The camera lift of our crawler is driven by a worm in a bracket. This part fixes the gear motor to the bracket's front and keeps the worm's front bearing in.

Take the worm's axis and the bracket's front face as datum; x across, z up.

- Bracket: M3 threads at x ±23.5, z +9.6 and −7.4.
- Bearing: 24 mm outside, 0.2 mm behind the face, with a 20 x 23.9 mm packing ring before it.
- Motor: 36 mm diameter, 0.42 kg, register 22 x 2.5 mm, four M3 threads 8 mm deep on a 28 mm circle at 45°. Its 8 mm shaft is 20 mm long and must enter the worm by at least 14 mm.

A ceiling lies at z +15.6, and the whole drive passes through a hatch 62 mm wide. When the raised camera hits something, the worm pushes the bearing forward with 1.5 kN. Dry, 120 a year.

A 4 mm plate leaves 16 mm of the shaft beyond the bracket's face, enough for the 14 mm in the worm. It is milled from 7075-T6, because 6061-T6 is too weak, as the sum below shows.

The side towards the bracket must be flat to hold the packing ring, so the motor's four screws are countersunk there. The 17 mm hole lets the shaft through and is smaller than the ring's 20 mm bore, so the bearing cannot come out. On the other side a 22.1 mm recess, 2.6 mm deep, centres the motor.

The 1.5 kN goes into four M3 screws, 375 N each. The gearhead hangs on this plate and has nothing behind it, so the plate is reckoned alone. It bends most across its middle, where the recess leaves 11.5 mm of its height at full thickness. The packing ring pushes on average 7 mm from the axis, 16.5 mm inside the screws: 6 x 750 x 16.5/(11.5 x 4²) = 404 MPa. 6061-T6 yields at 276 MPa, so a 4 mm plate of it would be 128 MPa short. 7075-T6 yields at about 500 MPa, which leaves 96 MPa in hand at the same thickness. It corrodes sooner than 6061-T6, but the plate sits in the dry.

The outline is 56 mm wide, stops 0.5 mm under the ceiling, and follows the motor's round below.

The part in CadQuery (millimetres):

```python
"""Motor flange, milled from aluminium 7075-T6 (6061-T6 would yield), placed as in the crawler: the worm's axis runs along y at x = 0, z = 34.39; the bracket's front face is y = 51, and the motor lies towards -y."""

import math
import cadquery as cq

BOTH = (1, -1)
CLEAR = {3: 3.4}
COUNTERSINK = 2.24  # head diameter of ISO 10642, in thread diameters

DECK = 50
LIFT_MOTOR_D = 36
LIFT_MOTOR_BOSS = 22
LIFT_MOTOR_CIRCLE = 28
LIFT_MOTOR_SCREW = 3
MOTOR_BOSS_H = 2.5
ARM_PIVOT = (86, 70)
WORM_MODULE = 1.5
SECTOR_TEETH = 36
WORM_D = 17
WORM_ANGLE = math.degrees(math.asin(WORM_MODULE / WORM_D))
WORM_LEAD = math.pi * WORM_MODULE / math.cos(math.radians(WORM_ANGLE))
SECTOR_R = WORM_LEAD * SECTOR_TEETH / 2 / math.pi
WORM_Z = ARM_PIVOT[1] - SECTOR_R - WORM_D / 2
SLOT_R = 4.2
LIFT_MOTOR_FACE = 47
BRACKET_Y = 51
BRACKET_HALF = 28
FLANGE_SCREWS, FLANGE_LOW = [(s * 23.5, z) for z in (44, 27) for s in BOTH], 23
FLANGE_TOP = DECK - 0.5
FLANGE_PLATE_T = BRACKET_Y - LIFT_MOTOR_FACE

plate = (
    cq.Workplane("XZ", origin=(0, BRACKET_Y, 0))
    .center(0, (FLANGE_LOW + FLANGE_TOP) / 2)
    .rect(2 * BRACKET_HALF, FLANGE_TOP - FLANGE_LOW)
    .extrude(FLANGE_PLATE_T)
    .edges("|Y")
    .fillet(2)
)

# half disc below the worm's axis, around the motor
lobe_r = (LIFT_MOTOR_D + 1) / 2
lobe = (
    cq.Workplane("XZ", origin=(0, BRACKET_Y, 0))
    .moveTo(-lobe_r, WORM_Z)
    .threePointArc((0, WORM_Z - lobe_r), (lobe_r, WORM_Z))
    .close()
    .extrude(FLANGE_PLATE_T)
)

flange = (
    plate.union(lobe)
    .edges("|Y")
    .filter(lambda e: 5 < abs(e.Center().x) < BRACKET_HALF - 5)
    .fillet(SLOT_R)
)

# seat for the motor's boss, and the worm's passage
flange = (
    flange.faces("<Y")
    .workplane(origin=(0, 0, 0))
    .center(0, WORM_Z)
    .cboreHole(17, LIFT_MOTOR_BOSS + 0.1, MOTOR_BOSS_H + 0.1)
)

# motor screws, sunk into the front face
flange = (
    flange.faces(">Y")
    .workplane(origin=(0, 0, 0))
    .center(0, WORM_Z)
    .polarArray(LIFT_MOTOR_CIRCLE / 2, 45, 360, 4)
    .cskHole(CLEAR[LIFT_MOTOR_SCREW], COUNTERSINK * LIFT_MOTOR_SCREW, 90)
)

# flange screws
flange = (
    flange.faces(">Y")
    .workplane(origin=(0, 0, 0))
    .pushPoints(FLANGE_SCREWS)
    .hole(CLEAR[3])
)

result = flange
```
